We need the block that carries four solenoid valves in a plate washer. Valves 1 and 2 let purge air in and wash liquid out of one common liquid line; valves 3 and 4 connect the head's waste and a tub drain to one common suction line.

Datum is the middle of the footprint on the floor. Two M4 studs stand 13 mm out of the floor at x -12, y ±70. The four single hoses leave toward -x, in order from -y to +y. The liquid supply arrives from -y, the suction hose leaves toward +y. All fittings are G1/8 with 7 mm of thread and a 13 mm hexagon.

Each valve has a 36 x 24 mm base, face seals over two 6 mm ports 14 mm apart, and two M3 screws at (-14, -8) and (14, 8) from its middle, reaching 6 mm in.

Liquids are buffer, dilute bleach and acid, at up to 45 kPa. Floor space is 60 x 170 mm. 500 a year.

Bleach and acid decide the material: PP, milled from a solid block and cross-drilled. It is 44 x 126 x 30 mm. The valves sit on top at 30 mm pitch, which leaves 6 mm between their bases.

Each valve's outer port meets a 7 mm bore from the -x side. The inner ports meet a gallery along y, 18 mm up. I drill it from both ends, only 51 mm deep each time, so two galleries remain with about 21 mm of solid plastic between their drill points. Each serves two valves, and no plug or cross seal is needed to part liquid from waste.

Threads cut in PP would wear when valves are changed, so the screw holes are 4 mm, for brass inserts. A 6 mm ledge at each end takes the studs. Because the studs lie at x -12 and the galleries at x 7, a socket reaches the nuts beside the end fittings.

The model, in build123d:

```python
"""Wash block. Two galleries: purge and dispense on the liquid's, aspirate and drain on the waste pump's."""

import math
from build123d import *

G_EIGHTH, G_PITCH, G_CORE, G_DEEP = 9.728, 0.907, 8.8, 8.5  # G1/8
VALVE_BLOCK, VALVE_PITCH, GALLERY_D, GALLERY_Z = (44, 126, 30), 30, 7, 18
VALVE_PORT_X = 7
VALVE_PORT = 6
VALVE_SCREWS = ((-14, -8), (14, 8))
BLOCK_LEDGE = (14, 6)
BLOCK_STUD_X = -12
INSERT = (4, 6)
PITCH = {3: 0.5, 4: 0.7, 5: 0.8, 6: 1, G_EIGHTH: G_PITCH}
CORE = {3: 2.5, 4: 3.3, 5: 4.2, 6: 5, G_EIGHTH: G_CORE}
CLEAR = {3: 3.4, 4: 4.5, 5: 5.5}
DRILL_POINT = 140
UP = (0, 0, 0)
LEFT = (0, -90, 0)
FORE = (90, 0, 0)
AFT = (-90, 0, 0)


def row(count, pitch, middle=0):
    return [middle + (k - (count - 1) / 2) * pitch for k in range(count)]


def level(points, z):
    return [(x, y, z) for x, y in points]


VALVE_Y = row(4, VALVE_PITCH)
BLOCK_STUDS = [(BLOCK_STUD_X, y) for y in row(2, VALVE_BLOCK[1] + BLOCK_LEDGE[0])]


def carried(frame, points, z=0):
    """Points of a part's own plane, as they lie in what the part is fixed to."""
    return [tuple((frame * Pos(x, y, z)).position) for x, y in points]


HOLE_TABLE = []  # each hole as it is drawn: kind, mouth, way out, diameter, depth, blind


def brick(xs, ys, zs, mode=Mode.ADD):
    with Locations((min(xs), min(ys), min(zs))):
        Box(*(abs(b - a) for a, b in (xs, ys, zs)), align=Align.MIN, mode=mode)


def prism(sketch, axis, span, mode=Mode.ADD):
    """A sketch drawn out along an axis; its own axes are the other two, in the order x, y, z."""
    plane, way = {"x": (Plane.YZ.offset(span[0]), (1, 0, 0)), "y": (Plane.XZ.offset(-span[0]), (0, 1, 0)), "z": (Plane.XY.offset(span[0]), (0, 0, 1))}[axis]
    extrude(plane * sketch, amount=span[1] - span[0], dir=way, mode=mode)


def rounded(w, h, r, middles=((0, 0),)):
    with BuildSketch() as sketch, Locations(*middles):
        RectangleRounded(w, h, r)
    return sketch.sketch


def turned(profile):
    """A solid of revolution about z, from (radius, z)."""
    with BuildPart() as part:
        with BuildSketch(Plane.XZ):
            Polygon(*profile, align=None)
        revolve(axis=Axis.Z)
    return part.part


def hole(kind, mouths, way, d, depth, blind, profile):
    places = [p if isinstance(p, Location) else Location(p, way) for p in mouths]
    HOLE_TABLE.extend((kind, tuple(p.position), tuple(Plane(p).z_dir), d, depth, blind) for p in places)
    end_r, end_z = profile[-1]
    point = end_r / math.tan(math.radians(DRILL_POINT / 2)) if blind else 0
    cutter = turned([(0, 0), *profile, (0, end_z - point)])
    with Locations(*places):
        add(cutter, mode=Mode.SUBTRACT)


def drilled(mouths, d, depth, way=UP, blind=False):
    hole("drill", mouths, way, d, depth, blind, [(d / 2, 0), (d / 2, -depth)])


def tapped(mouths, d, depth, way=UP, blind=True):
    """A blind thread is drilled three pitches deeper."""
    below = [(CORE[d] / 2, -depth), (CORE[d] / 2, -depth - 3 * PITCH[d])] if blind else []
    hole("tap", mouths, way, d, depth, blind, [(d / 2, 0), (d / 2, -depth), *below])


def valve_seat(place, depths):
    drilled(carried(place, VALVE_SCREWS), INSERT[0], INSERT[1] + 1.5, blind=True)
    for mouth, depth in zip(carried(place, [(-VALVE_PORT_X, 0), (VALVE_PORT_X, 0)]), depths):
        drilled([mouth], VALVE_PORT, depth, blind=True)


gallery_deep = (VALVE_BLOCK[1] - VALVE_PITCH + VALVE_PORT) / 2

w, length, h = VALVE_BLOCK
with BuildPart() as block:
    brick(row(2, w), row(2, length), (0, h))
    prism(rounded(w, length + 2 * BLOCK_LEDGE[0], 1), "z", (0, BLOCK_LEDGE[1]))
    for y in VALVE_Y:
        valve_seat(Pos(0, y, h), (h - GALLERY_Z, h - GALLERY_Z))
    sides = [(-w / 2, y, GALLERY_Z) for y in VALVE_Y]
    tapped(sides, G_EIGHTH, G_DEEP, LEFT)
    drilled(sides, GALLERY_D, w / 2 - VALVE_PORT_X + VALVE_PORT / 2, LEFT, blind=True)
    for y, way in ((-length / 2, FORE), (length / 2, AFT)):
        tapped([(VALVE_PORT_X, y, GALLERY_Z)], G_EIGHTH, G_DEEP, way)
        drilled([(VALVE_PORT_X, y, GALLERY_Z)], GALLERY_D, gallery_deep, way, blind=True)
    drilled(level(BLOCK_STUDS, BLOCK_LEDGE[1]), CLEAR[4], BLOCK_LEDGE[1])

result = block.part
```
